This part is the outer conductor of a coaxial socket on the end of a small radio filter's circuit board. It carries the signal's return current and all cable forces into the board. We need 40,000 a year.

Lengths run from the board's end, positive outwards; heights from the socket's axis.

- Board: 1.6 ±0.1 mm thick, mid-plane 1.385 mm below the axis. Tinned ground pads on both faces, centred 3.1 mm each side, 2.3 mm wide, from -0.5 to -4.2 mm.
- Centre contact: its 0.8 mm tail runs along the axis to -3.5 mm, above a signal pad 1.3 mm wide.
- Insulator, pressed in from the front: 3.55 mm across from 0 to 1 mm, then a square shoulder and 4.14 mm across up to 7.47 mm. It must end 0.1 mm behind the reference plane.
- Plug: SMA, IEC 61169-15. Thread 1/4-36 UNS-2A, nose 5.3 to 5.5 mm, mouth 4.60 to 4.67 mm, reference plane 1.88 to 1.98 mm deep.
- Loads: 90 N axial pull, 0.57 N m coupling torque, 0.7 N m bending at the board's end.
- Dry, -20 to +60 °C.

The bending load calls for a grip on both faces of the board. Four 1 mm square legs straddle it, in an upper and a lower pair 2.73 mm apart. 700 N mm/2.73 mm/2 puts 128 N on each leg, about 130 MPa, which free-cutting brass C360 bears. Gold plating keeps the contact faces clean and takes solder.

The slot is 1.73 mm, so the thickest board still enters. The legs are 3.8 mm long and end 0.4 mm short of the pads' inner ends, which leaves room for a fillet. The 4.5 mm between left and right legs clears the tail and signal pad.

The body is turned from round bar, then its flats, legs and slot are milled. That leaves a 6.5 mm square flange with corners turned to 8.8 mm. The neck is 5.35 mm, below the thread's root of about 5.48 mm, so the threading tool runs out freely.

The 4.1 mm bore grips the insulator by 0.04 mm and steps to 3.6 mm at 1 mm, where the shoulder seats. The reference plane lies at 7.57 mm, 1.93 mm behind the front.

The part in CadQuery (millimetres):

```python
"""Jack body. Flange, threaded barrel with a stepped bore, and four legs that straddle the board."""

import cadquery as cq

REACH = 9.5
FLANGE, FLANGE_T, CORNERS_D = 6.5, 1.5, 8.8  # four flats on a turned collar
NECK_D, NOSE_BREAK = 5.35, 0.1
THREAD_FROM, THREAD_TO = 4.2, 8.4
LEG, LEG_L = 1, 3.8
SLOT = 1.73  # between the upper and the lower legs
BACK_D = 3.6  # the bore where it leaves the flange
THREAD_D = 6.35
MOUTH_D, MOUTH_DEPTH = 4.62, 1.93
BORE_D = 4.1
SHOULDER_Y = 1  # bore, insulator and contact all step down here
RUN_OUT = (THREAD_D - NECK_D) / 2
LEG_X = (FLANGE - LEG) / 2
SLOT_Z = -FLANGE / 2 + LEG + SLOT / 2

neck, crest = NECK_D / 2, THREAD_D / 2

flange = cq.Workplane("XZ").rect(FLANGE, FLANGE).extrude(-FLANGE_T)
legs = (
    cq.Workplane("XZ")
    .center(0, SLOT_Z)
    .rarray(2 * LEG_X, LEG + SLOT, 2, 2)
    .rect(LEG, LEG)
    .extrude(LEG_L)
)
collar = (
    cq.Workplane("XZ", origin=(0, FLANGE_T, 0))
    .circle(CORNERS_D / 2)
    .extrude(FLANGE_T + LEG_L)
)
barrel = (
    cq.Workplane("XY")
    .polyline([
        (0, FLANGE_T), (neck, FLANGE_T), (neck, THREAD_FROM), (crest, THREAD_FROM + RUN_OUT),
        (crest, THREAD_TO - RUN_OUT), (neck, THREAD_TO), (neck, REACH), (0, REACH),
    ])
    .close()
    .revolve(360, (0, 0, 0), (0, 1, 0))
    .faces(">Y").edges().chamfer(NOSE_BREAK)
)

body = (
    flange.union(legs)
    .intersect(collar)
    .union(barrel)
    .faces(">Y").workplane(origin=(0, 0, 0))
    .cboreHole(BACK_D, BORE_D, REACH - SHOULDER_Y)
    .faces(">Y").workplane(origin=(0, 0, 0))
    .hole(MOUTH_D, MOUTH_DEPTH)
)

result = body
```
